- Outlet check valve of a hand air pump: air passes down into the tank, and neither air nor liquid comes back.
- It hangs under the pump cylinder's floor. Datum: the floor's underside, flat, 24 mm across.
- The floor is 2.5 mm thick, with a middle hole of 3.2 mm and four 2 mm air holes centred 4.5 mm from the axis.
- Above the floor the piston comes down to 3.5 mm at the middle.
- It must let out about 40 mL of air a stroke and hold 3 bar from below.
- Often under water, cleaner or garden chemicals.
- 200,000 a year, fitted without tools that could nick it.

A single rubber umbrella is valve, spring and fastening in one, so I mould it in NBR by compression. The tool parts behind the sealing lip, to keep flash off it.

The air holes reach 5.5 mm from the axis. The rim is 15 mm across and seals on a band from 6.7 to 7.5 mm, clear of them. As moulded it stands 0.4 mm above the seating plane, so fitting it bends the rim and keeps it shut without pressure. Tank pressure then presses it harder. Over the holes the disc is about 1.2 mm thick, to bridge them under 3 bar, and it is thinnest just inside the rim, where it bends.

The 3.2 mm stem fills its hole. A bead 4.4 mm across snaps through and holds on the floor's upper side. Its tapered tail ends 3 mm above the floor, 0.5 mm short of the piston.

The model, in CadQuery:

```python
"""Umbrella valve. Its rim is sprung against the cylinder's floor, at z = 0."""

import cadquery as cq

CYLINDER_FLOOR = 2.5
UMBRELLA_D, UMBRELLA_STEM, UMBRELLA_BACK, UMBRELLA_PRELOAD = 15, 3.2, -0.8, 0.4

r, stem = UMBRELLA_D / 2, UMBRELLA_STEM / 2

# A half section of (radius, height) corners, revolved about Z
result = (
    cq.Workplane("XZ")
    .polyline([
        (0, -2.2),
        (2.5, -2.2),
        (r, UMBRELLA_BACK),
        (r, UMBRELLA_PRELOAD),
        (r - 0.8, UMBRELLA_PRELOAD),
        (r - 1.6, -0.2),
        (stem, -0.8),
        (stem, CYLINDER_FLOOR),
        (stem + 0.6, CYLINDER_FLOOR),
        (stem + 0.6, CYLINDER_FLOOR + 0.6),
        (0.9, CYLINDER_FLOOR + 3),
        (0, CYLINDER_FLOOR + 3),
    ])
    .close()
    .revolve(360, (0, 0, 0), (0, 1, 0))
)
```
